This cover closes the top of a steering bearing in a dusty hall and holds the sensor that reads the steering angle. From the housing's top face and the shaft's axis: the housing has a spigot 89.94 mm across and 3 mm high and three M4 threads on a 100 mm circle; the 35 mm shaft ends at 28 mm and needs a 35 x 47 x 7 seal; a brass gear 52 mm across turns between 13 and 19 mm, and its 20 mm pinion hangs from the sensor, whose M10 x 0.75 neck is 7 mm long, at a centre distance of 34 mm. Gear play must stay small enough to read 0.1°, and 40 are needed a year.

The sensor's accuracy rests on the 34 mm between the gears, so the cover must sit true to the shaft. Its 90 mm bore fits over the housing's spigot with 0.06 mm of play, and the seal's seat is turned about the same axis. Aluminium 6061-T6 turns cleanly and holds these sizes.

The gears still have too much play to read 0.1°. The teeth of both are cut 0.08 mm thin, which leaves 0.16 mm between them: 0.37° at the brass gear's pitch radius of 25 mm, and the cap's play on the spigot can add 0.05°. So the pinion's designer is asked for a split one, two 3 mm halves that a spring turns apart against the gear's teeth, with more force than the sensor's friction. That takes up the play on both sides of the teeth. The pinion stays 20 mm across and 6 mm wide, and the cap is drawn to suit. Its halves enter the brass gear inside the closed cap, where no hand can hold them in line. So a stop must let them part by only 0.3 mm at the teeth, enough for the 0.18 mm of play there, and the upper half's teeth need a 0.3 mm bevel on their lower edges to lead them in. The model below holds only the cap, so the split pinion, its stop and its bevel aren't drawn yet. Until that pinion is fitted, the 0.1° isn't met.

The cap is 109 mm across and 28 mm high, level with the shaft's end. Its roof is 8 mm thick. That leaves 1 mm over the gear, takes the sensor's 7 mm neck, and holds the 7 mm seal on a 1 mm ledge. The bore clears the pinion by 1 mm.

The wall is 9.5 mm thick, so the three screws pass down inside it and their heads lie fully on the top face. The sensor's hole is drilled and tapped 34 mm from the axis.

The model, in build123d:

```python
"""Dust cap. Centred on the housing's spigot, it sets the centres of the sensor's gears. The potentiometer screws into it."""

from math import cos, radians, sin
from build123d import *

BRIDGE_Z = 295
AXLE_D = 25
BEARING_W = 15
BEARING_XS = (18, 61)
CARRIER_Z = 145
CARRIER_T = 8
SLEEVE_D = 34
GUIDE_BUSH = (23, 15)
SLEEVE_RISE = 7
SPRING_FITTED = 70
SLEEVE_FLANGE = 5
CARRIER_TOP = CARRIER_Z + CARRIER_T
YOKE_Z = CARRIER_TOP + SPRING_FITTED + SLEEVE_FLANGE
YOKE_T = 15
YOKE_TOP = YOKE_Z + YOKE_T
KING_D = 40
KING_BORE = 28
KING_NECK = 35
LOWER_SEAL, UPPER_SEAL = (90, 10), (47, 7)  # DIN 3760, on the kingpin's flange and neck: outside, width
LINER_BORE = 24
TAPER_D = 80
KING_GEAR_Z = 314
KING_GEAR_SEAT = 36
KING_TOP = 329
HOUSING_D = 100
HOUSING_PILOT = 110
HOUSING_FLANGE_T = 8
HOUSING_TOP = BRIDGE_Z + 6  # low, so that spanner and key reach the lock nut over the spigot before the dust cap goes on
SENSE_MODULE = 1
SENSE_FACE = 6
RING_TEETH = 50
POT_TEETH = 18
DUST_D, DUST_BORE, DUST_H, DUST_ROOF, DUST_PCD, DUST_SPIGOT_H = HOUSING_PILOT - 1, 90, KING_TOP - HOUSING_TOP, 8, 100, 3
POT_X = -SENSE_MODULE * (RING_TEETH + POT_TEETH) / 2
CLEAR = {3: 3.4, 4: 4.5, 5: 5.5, 6: 6.6, 8: 9, 10: 11}


def outline(*corners):
    """A polygon. A third number rounds that corner."""
    with BuildSketch() as sketch:
        Polygon(*[c[:2] for c in corners], align=None)
        for x, y, radius in (c for c in corners if len(c) == 3):
            fillet(sketch.vertices().sort_by_distance((x, y, 0))[0], radius)
    return sketch.sketch


def polar(radius, angle):
    return radius * cos(radians(angle)), radius * sin(radians(angle))


def circle(diameter, count, start=0):
    return [polar(diameter / 2, start + 360 * k / count) for k in range(count)]


def holes(diameter, points, face=Location(), depth=None):
    """Holes into a face of the part that is being built."""
    with Locations(*[face * Pos(*p) for p in points]):
        Hole(diameter / 2, depth)


DUST_SCREWS = circle(DUST_PCD, 3)
_r, _in, _out = AXLE_D / 2 + 0.005, BEARING_XS[0] + BEARING_W, BEARING_XS[1]
SLEEVE_TOP = YOKE_TOP + SLEEVE_RISE
_r, _bore, _top = SLEEVE_D / 2, GUIDE_BUSH[0] / 2, SLEEVE_TOP - YOKE_Z
_r, _bore, _seat, _neck, _gear_top = KING_D / 2, KING_BORE / 2, KING_GEAR_SEAT / 2 + 0.04, KING_NECK / 2, KING_GEAR_Z + SENSE_FACE
_r, _bore = KING_BORE / 2 + 0.03, LINER_BORE / 2
_r, _bore, _under, _seal, _top = HOUSING_D / 2, TAPER_D / 2 - 0.02, BRIDGE_Z - HOUSING_FLANGE_T, LOWER_SEAL[0] / 2, HOUSING_TOP + DUST_SPIGOT_H
_r, _bore, _seal = DUST_D / 2, DUST_BORE / 2, UPPER_SEAL[0] / 2
DUST_CAP = [(_bore + 0.5, 0), (_r, 0), (_r, DUST_H - 0.5), (_r - 0.5, DUST_H), (_seal + 0.5, DUST_H), (_seal, DUST_H - 0.5), (_seal, DUST_H - UPPER_SEAL[1]),
            (_seal - 3, DUST_H - UPPER_SEAL[1]), (_seal - 3, DUST_H - DUST_ROOF), (_bore, DUST_H - DUST_ROOF), (_bore, 0.5)]

with BuildPart() as cap:
    revolve(Plane.XZ * outline(*DUST_CAP), Axis.Z)
    holes(CLEAR[4], DUST_SCREWS)
    holes(10, [(POT_X, 0)])

result = cap.part
```
